Background: the mast of a hand truck is a ladder of two aluminium posts and cross rungs. The rungs butt against the posts' inner faces, and each joint needs a bracket in its corner to keep the ladder square.

Requirements, measured from the inside corner:
1. The post's face is 45 mm wide and the rung's is 40 mm, both centred on the bracket.
2. Each has an M5 thread on its centreline, 40 mm from the corner. Button-head screws, 9.5 mm across the head.
3. At one joint a cable gland with a 24 mm hexagon, 13.9 mm from its centre to its corners, stands on the post, its centre 62 mm from the corner and 9 mm off the centreline.
4. Sideways pushes on the handle, with the mast drawn out, open the corner with up to 80 Nm.
5. In sight of the user, outdoors and in vans; no sharp corners.
6. 1,200 a year.
7. An M4 x 6 button-head screw goes into each side of the bracket, 11 mm from post and rung.

Every cut across this bracket looks the same, so it is extruded in 6063-T6, sawn to 25 mm, drilled, tumbled and anodised. At 1,200 a year a small die pays, and the solid gusset comes with the section.

The legs are 48 mm long and 5 mm thick. That passes the screw at 40 mm and stops just short of the gland, whose hexagon begins 48.1 mm from the corner if one of its points faces the leg. The screw hole's play of 0.25 mm can use up that gap, so the gland is tightened with a flat toward the leg, which leaves 2 mm.

The gusset fills the corner up to 33 mm along each leg. With its 4 mm root radius it ends just before the screw head. Only 7 mm of plain leg then bend: 80 Nm over 40 mm is 2 kN at the screw, and 2000 x 7 / 104 = 135 MPa in the leg, below the alloy's yield of about 170 MPa.

A 3.3 mm port runs through the gusset and is tapped M4 at both ends. The exposed corners at the legs' ends are rounded by 2 mm, the heel and the corners that lie on post and rung by 0.5 mm.

The model, in CadQuery:

```python
"""Corner bracket."""

import cadquery as cq

CORNER_L, CORNER_T, CORNER_W, CORNER_GUSSET, CORNER_SCREW, CORNER_PORT = 48, 5, 25, 33, 40, (11, 11)
PITCH = {3: 0.5, 4: 0.7, 5: 0.8, 6: 1, 8: 1.25, 10: 1.5, 12: 1.5, 16: 1.5, 20: 1.5, 25: 1.5}  # from M12 on they are gland threads
CLEARANCE = {3: 3.4, 4: 4.5, 5: 5.5, 6: 6.6, 8: 9, 10: 11}

leg, t, g = CORNER_L, CORNER_T, CORNER_GUSSET

# corners (x, y, radius)
corners = [(0, 0, 0.5), (leg, 0, 0.5), (leg, t, 2), (g, t, 4), (t, g, 4), (t, leg, 2), (0, leg, 0.5)]

bracket = (
    cq.Workplane("XY", origin=(0, 0, -CORNER_W / 2))
    .polyline([(x, y) for x, y, r in corners])
    .close()
    .extrude(CORNER_W)
)
for x, y, r in corners:
    bracket = bracket.edges("|Z").edges(cq.selectors.NearestToPointSelector((x, y, 0))).fillet(r)

# screw holes through the two legs
bracket = bracket.faces("<Y").workplane(origin=(CORNER_SCREW, 0, 0)).hole(CLEARANCE[5], CORNER_T)
bracket = bracket.faces("<X").workplane(origin=(0, CORNER_SCREW, 0)).hole(CLEARANCE[5], CORNER_T)

# port along the gusset, tapped M4 from both ends
port = (*CORNER_PORT, 0)
bracket = bracket.faces(">Z").workplane(origin=port).hole(4 - PITCH[4])
for end in (">Z", "<Z"):
    bracket = bracket.faces(end).workplane(origin=port).hole(4, 8)

result = bracket
```
